The rear half of a drill chuck's turning sleeve ties the front hood to a ball race and runs on the chuck's body. Its front face is the datum; all distances run back from it.

- Hood: internal thread M44x1 from 0 to 8.75 mm, then a 44.5 mm centring bore from 9 to 12.5 mm. The hood's end face presses on this part at 12.5 mm, tightened to 130 N m for 26 kN of preload. This part must be held while that is done.
- Jaw guide: 37.98 mm spigot, 9.3 mm long, its shoulder on the datum face. A 4 mm pin at 4 mm, reaching 21 mm from the axis, must turn with this part.
- Body: 37.4 mm flange from 9.5 to 13.5 mm, then a 26.78 mm shaft as far as a fixed collar at 45 mm.
- Balls: 18 of 5.5 mm on a 32.4 mm circle, centres at 16.3 mm, pressing rearward with up to 25 kN.
- The sleeve can be knocked back 0.3 mm without touching the collar.
- 8,000 a year, in damp air.

The ball track and journal must be hard and the thread tough, so the part is turned from 16MnCr5 tube and case-hardened behind the shoulder only. The ground bores, race, register and shoulder are finished in one holding, as they set how true the hood runs.

The bore is 38 mm for spigot and flange, then steps to a 26.8 mm journal. The step's corner is the ball track, of 2.85 mm radius. The journal is about 25 mm long and stops 0.6 mm short of the collar.

The thinnest ring is the 42.5 mm relief behind the thread. The preload puts 26,000 / 285 = 91 MPa on it.

A 4.2 mm notch with a round end, open at the front, takes the pin. Three blind 7.5 mm holes take a pin spanner. They are 2.5 mm deep before the drill's point, which leaves about 1.8 mm of wall beside the race.

The part in CadQuery (millimetres):

```python
"""Shell. It lies on Z, measured back from the hood's front face; its own front face, the datum, is at Z = 42."""

from math import radians, sqrt, tan
import cadquery as cq

EDGE, LEAD_IN = 0.3, 0.6  # broken edges; chamfers that lead a fit or a thread in
FINE = 0.02
ROOT_R = 0.2  # left by the wheel in ground corners
HOOD_L = 54.5
THREAD_D = 44
THREAD_Z = 42
REGISTER_D, REGISTER_Z = 44.5, HOOD_L - 3  # centres the hood on the shell
SHELL_D, SHOULDER_Z = 47.5, 71
NECK_D, NECK_Z, NECK_BLEND = 43, 74, 2
SPANNER_D, SPANNER_Z, SPANNER_DEPTH, DRILL_POINT = 7.5, 62.5, 2.5, 118
SPANNER_ANGLES = (30, 150, 270)
RELIEF_D, RELIEF_W, RELIEF_R = 42.5, 2, 0.5
SHELL_BORE, JOURNAL_D = 38, 26.8
NOTCH_W, NOTCH_L = 4.2, 6.5  # takes the drive pin
COLLAR_Z = 87
SHELL_END = COLLAR_Z - 0.6  # clear of the collar when the sleeve is pushed back
RACE_Z = 55.5
SHAFT_D = JOURNAL_D - FINE
BALL_D = 5.5
RACE_R = 2.85
RACE_W = (SHELL_BORE - SHAFT_D) / 2
STEP_Z = RACE_Z + 2 * RACE_R - sqrt((2 * RACE_R - BALL_D) ** 2 - (2 * RACE_R - RACE_W) ** 2)


def drilled(d, length):
    """A blind hole along X; its full diameter ends at the origin, and the drill's point lies beyond."""
    return (
        cq.Workplane("XY")
        .polyline([(length, 0), (length, d / 2), (0, d / 2), (-d / 2 / tan(radians(DRILL_POINT / 2)), 0)])
        .close()
        .revolve(360, (0, 0, 0), (1, 0, 0))
    )


def corners(*points):
    """Selects a sketch's vertices at the given (radius, z)."""
    selector = cq.selectors.NearestToPointSelector((*points[0], 0))
    for point in points[1:]:
        selector = selector + cq.selectors.NearestToPointSelector((*point, 0))
    return selector


register, relief_z = (REGISTER_D - FINE) / 2, REGISTER_Z - RELIEF_W
outline = [
    (SHELL_BORE / 2, THREAD_Z), (THREAD_D / 2, THREAD_Z), (THREAD_D / 2, relief_z), (RELIEF_D / 2, relief_z), (RELIEF_D / 2, REGISTER_Z),
    (register, REGISTER_Z), (register, HOOD_L), (SHELL_D / 2, HOOD_L), (SHELL_D / 2, SHOULDER_Z), (NECK_D / 2, NECK_Z), (NECK_D / 2, SHELL_END),
    (JOURNAL_D / 2, SHELL_END), (JOURNAL_D / 2, STEP_Z), (SHELL_BORE / 2, STEP_Z),
]
half = (
    cq.Sketch()
    .polygon(outline + outline[:1])
    .vertices(corners((SHELL_BORE / 2, STEP_Z))).fillet(RACE_R).reset()
    .vertices(corners((RELIEF_D / 2, relief_z), (RELIEF_D / 2, REGISTER_Z))).fillet(RELIEF_R).reset()
    .vertices(corners((register, HOOD_L))).fillet(ROOT_R).reset()
    .vertices(corners((SHELL_D / 2, SHOULDER_Z), (NECK_D / 2, NECK_Z))).fillet(NECK_BLEND).reset()
    .vertices(corners((THREAD_D / 2, THREAD_Z), (SHELL_BORE / 2, THREAD_Z))).chamfer(LEAD_IN).reset()
    .vertices(corners((register, REGISTER_Z), (SHELL_D / 2, HOOD_L), (NECK_D / 2, SHELL_END), (JOURNAL_D / 2, SHELL_END), (JOURNAL_D / 2, STEP_Z)))
    .chamfer(EDGE).reset()
)
shell = cq.Workplane("XZ").placeSketch(half).revolve(360, (0, 0, 0), (0, 1, 0))

notch = cq.Workplane("YZ").center(0, THREAD_Z).slot2D(2 * NOTCH_L, NOTCH_W, 90).extrude(SHELL_D)
shell = shell.cut(notch)

spanner_hole = drilled(SPANNER_D, SPANNER_D).translate((SHELL_D / 2 - SPANNER_DEPTH, 0, SPANNER_Z))
for angle in SPANNER_ANGLES:
    shell = shell.cut(spanner_hole.rotate((0, 0, 0), (0, 0, 1), angle))

result = shell
```
